At the outer end of a track's rear roller something must stop the belt from creeping off, and keep the roller's bearing in. The roller is 24 mm in diameter. Its end has a 12.99 mm bore, in which the outer ring of a 686 bearing (13 outside) lies 5 below the end face, and four M2.5 threads 6.5 deep at radius 9.6. Inside the bore a fixed screw head, 5.7 across on a 7 mm washer, comes up to 2.85 below the end face, and a key should reach it. The belt's edge runs 0.3 from the end face; its carcass ends at radius 15.6 and its tread at 19.6. Side push is up to 50 N at about 610 rpm, in dust. 120 a year.

The belt's edge rubs on this piece, so it is acetal: it slides dry, doesn't rust and spares the rubber. It is turned from black rod and countersunk for four M2.5 screws, which leave no heads to catch.

A tubular spigot, 12.89 outside and 5 long, reaches down the bore to the bearing's outer ring and keeps it against its shoulder. Its 9.5 bore clears the fixed washer and the inner ring, which don't turn with it. A 6 mm hole in the middle passes a key, and the 5.7 screw head too.

The rim has a radius of 16.4. It covers the carcass by 0.8 and stays 3.2 inside the tread, so it doesn't touch the floor. The plate is 2.5 thick, with 1.15 left under the countersinks.

CAD program (FreeCAD, mm):

```python
"""Roller flange."""

import math
import FreeCAD as App
import Part
from FreeCAD import Vector

CLEAR = {2.5: 2.9, 3: 3.4, 4: 4.5}
SUNK_HEAD = 2.24  # ISO 10642 head, in screw diameters
SLIP = 0.05
BEARING_FIT = 0.01  # tight on the ring that turns, m5 or M7; free on the ring that stands, H7
LEAD_IN = 0.4
ROLLER_OUTER_BEARING = (6, 8.2, 13, 5)  # 686
ROLLER_L = 31.5
ROLLER_SPAN = 21.5
ROLLER_FLANGE_R, ROLLER_FLANGE_T, ROLLER_FLANGE_HOLE, ROLLER_FLANGE_ROOM = 16.4, 2.5, 6, 9.5
ROLLER_SCREW_R = 9.6
ROLLER_SCREW_ANGLE = 10


def polar(radius, degrees):
    return radius * math.cos(math.radians(degrees)), radius * math.sin(math.radians(degrees))


def ring_of(radius, count, start):
    return [polar(radius, start + 360 * k / count) for k in range(count)]


def broken(corners):
    """The outline through corners (r, z); a third figure chamfers that corner."""
    points = []
    for k, (r, z, *edge) in enumerate(corners):
        for other in (corners[k - 1], corners[(k + 1) % len(corners)]) if edge else ():
            share = edge[0] / math.hypot(other[0] - r, other[1] - z)
            points.append((r + (other[0] - r) * share, z + (other[1] - z) * share))
        points += [] if edge else [(r, z)]
    return points


def half_section(corners):
    points = [Vector(r, 0, z) for r, z in broken(corners)]
    return Part.Face(Part.makePolygon(points + points[:1]))


def drilled(d, depth, top):
    return Part.makeCylinder(d / 2, depth, top - Vector(0, 0, depth))


def countersunk(m, depth, top):
    head_r = SUNK_HEAD * m / 2
    head = Part.makeCone(0, head_r, head_r, top - Vector(0, 0, head_r))
    return [drilled(CLEAR[m], depth, top), head]


BEARING_END = ROLLER_SPAN + ROLLER_OUTER_BEARING[3]
SMALL_SEAT_R = (ROLLER_OUTER_BEARING[2] - BEARING_FIT) / 2
ROLLER_SCREWS = ring_of(ROLLER_SCREW_R, 4, ROLLER_SCREW_ANGLE)
ROLLER_FLANGE_PROFILE = [(ROLLER_FLANGE_ROOM / 2, BEARING_END - ROLLER_L), (SMALL_SEAT_R - SLIP, BEARING_END - ROLLER_L, 0.3), (SMALL_SEAT_R - SLIP, 0), (ROLLER_FLANGE_R, 0, 0.3),
                         (ROLLER_FLANGE_R, ROLLER_FLANGE_T, 0.8), (ROLLER_FLANGE_HOLE / 2, ROLLER_FLANGE_T, LEAD_IN), (ROLLER_FLANGE_HOLE / 2, -1), (ROLLER_FLANGE_ROOM / 2, -1)]

flange = half_section(ROLLER_FLANGE_PROFILE).revolve(Vector(0, 0, 0), Vector(0, 0, 1), 360)
for x, y in ROLLER_SCREWS:
    for tool in countersunk(2.5, ROLLER_FLANGE_T, Vector(x, y, ROLLER_FLANGE_T)):
        flange = flange.cut(tool)

result = flange.removeSplitter()
Part.show(result)
```
